Between a robot's wrist and its suction plate we need a spacer, 30 high. The datum is the wrist's axis.

Above is a round aluminium adapter, 100 across, with four M6 threads at (±15, ±15). Below is an aluminium plate, 400 × 230 × 10. M6 × 45 screws come up from under the plate and end in the adapter. Both neighbours have a 6 mm pin hole at (34, 0) and a slot for a 4 mm pin at (−34, 0), each taking 5 mm of pin. On the plate two vacuum units stand either side, with their inner faces 104 apart and 200 long.

The spacer carries 18 kg, and a quick stop adds 23 Nm of tilt. Each gram here is taken from the payload. The plate should not flex along the units. Dry air, some dust; 100 a year.

The space between the vacuum units allows 104, so the block is 100 wide. It runs 200 along them, to back the thin plate when the hand presses down on a case, but that is more than the plate needs, as the sums below show.

Solid, it would weigh 1.6 kg. Two pockets, 88 × 68 and 25 deep, halve that to 0.8 kg. They open toward the plate and leave 6 mm walls and a 5 mm roof. The plate covers them but is screwed on only in the middle, so the block's ends can't hold it up when a case hangs from it. There the plate must be stiff by itself, and it is: half the weight and the tilt pull at its edge with 177 / 2 + 23 / 0.23 = 190 N, 100 mm beyond the screws, and a strip only as wide as the block (100 × 10³ / 12 = 8333 mm⁴) bends by 190 × 100³ / (3 × 69 000 × 8333) = 0.11 mm. Between the pockets, 52 mm stay solid for the screws and pins.

So the block as drawn is too heavy. An equal push from below, 115 − 26 = 89 mm beyond that solid middle, would bend the plate even less than 0.11 mm, with no ends to back it. The two ends weigh 2 × (100 × 74 × 30 − 88 × 68 × 25) mm³ × 2.7 g/cm³ = 0.4 kg, all taken from the payload. The block must be cut to its middle, 100 × 52 × 30 without pockets, which weighs 0.4 kg and keeps every screw and pin where it is.

The four screws pass through plain 6.6 mm holes. Tilt and weight pull on a screw with 23 / (2 × 0.03) + 177 / 4 = 430 N, little for an M6. The pin holes, 6 and 4 mm, are reamed right through, so one pair of long pins lines up both neighbours, and their unequal sizes stop a turned hand.

It is milled from 6061-T6 flat bar in two holdings. The 9 mm pocket corners suit a stout cutter.

The model, in CadQuery:

```python
"""Hand block."""

import cadquery as cq

CLEAR = {3: 3.4, 4: 4.5, 5: 5.5, 6: 6.6, 8: 9, 10: 11, 12: 13.5}
BLOCK = (100, 200, 30)
BLOCK_SCREW = 15  # each way from the middle
BLOCK_PINS = {6: (34, 0), 4: (-34, 0)}
BLOCK_R = 4
POCKET_R = 9

BLOCK_POCKET, BLOCK_POCKET_Y = (88, 68, 25), 60


def make_hand_block():
    pocket = (
        cq.Workplane("XY")
        .box(*BLOCK_POCKET, centered=(True, True, False))
        .edges("|Z")
        .fillet(POCKET_R)
    )
    block = (
        cq.Workplane("XY")
        .box(*BLOCK, centered=(True, True, False))
        .edges("|Z")
        .fillet(BLOCK_R)
        .cut(pocket.translate((0, BLOCK_POCKET_Y, 0)))
        .cut(pocket.translate((0, -BLOCK_POCKET_Y, 0)))
        .faces(">Z")
        .workplane(origin=(0, 0, 0))
        .rect(2 * BLOCK_SCREW, 2 * BLOCK_SCREW, forConstruction=True)
        .vertices()
        .hole(CLEAR[6])
    )
    for d, spot in BLOCK_PINS.items():
        block = block.faces(">Z").workplane(origin=(0, 0, 0)).pushPoints([spot]).hole(d)
    return block


result = make_hand_block()
```
